Each foot of a walking toy robot rests its toe on two small free-running wheels, and this is that wheel, 400,000 a year. It turns on a fixed 2 mm steel pin whose axis is 7.5 mm above the floor, between supports 5.8 mm apart, in an opening that leaves 8.2 mm ahead of and behind the pin. It rolls at 0.2 m/s on household floors, has to slide sideways whenever the robot turns, and may be pressed down with 30 N.

The pin's height fixes the diameter at 15 mm, which leaves 0.7 mm to the opening at front and back. A width of 5.2 mm leaves 0.3 mm on each side, so the wheel can't bind between its supports.

The wheel must roll forwards but slip sideways, so it has a hard, smooth rim and no tyre. Acetal does both jobs: it slides on the floor and runs on the steel pin without a bushing. With the hub as long as the wheel is wide, less a 0.3 mm lead-in at each end of its bore, 30 N / (2 × 4.6 mm) is only 3.3 MPa. The bore is 2.12 mm.

A solid disc this thick would sink and cool slowly. The wheel is therefore a 1.5 mm rim and a 5 mm hub joined by a 1.6 mm web, open on one side. It leaves a two-plate injection mould along its axis, and the tread has a slight taper for release.

The part in OpenSCAD (millimetres):

```openscad
// Idler, drawn lying on its closed side at z = 0, with the pin's axis along z.

$fn = 96;
eps = 0.01;

WHEEL_WIDTH = 5.2;
IDLER_R = 7.5;
RUNNING_BORE = 2.12;

BASE_R = IDLER_R - 0.08;
CORNER_R = 0.5;

// The rounded corner between the closed side and the sloping rim, as a list of points.
function rim_corner(steps = 24) =
    let (slope = atan((IDLER_R - BASE_R) / WHEEL_WIDTH),
         run = CORNER_R / tan((90 + slope) / 2))
    [for (i = [0 : steps])
        let (a = -90 + i * (90 - slope) / steps)
        [BASE_R - run + CORNER_R * cos(a), CORNER_R + CORNER_R * sin(a)]];

module lead_in_bore(d, start, end, lead = 0.3) {
    rotate_extrude()
        polygon([
            [0, start - eps],
            [d / 2 + lead + eps, start - eps],
            [d / 2, start + lead],
            [d / 2, end - lead],
            [d / 2 + lead + eps, end + eps],
            [0, end + eps]
        ]);
}

module wheel() {
    rotate_extrude()
        polygon(concat(
            [[0, 0]],
            rim_corner(),
            [
                [IDLER_R, WHEEL_WIDTH],
                [IDLER_R - 1.5, WHEEL_WIDTH],
                [IDLER_R - 1.6, 1.6],
                [2.6, 1.6],
                [2.5, WHEEL_WIDTH],
                [0, WHEEL_WIDTH]
            ]
        ));
}

difference() {
    wheel();
    lead_in_bore(RUNNING_BORE, 0, WHEEL_WIDTH);
}
```
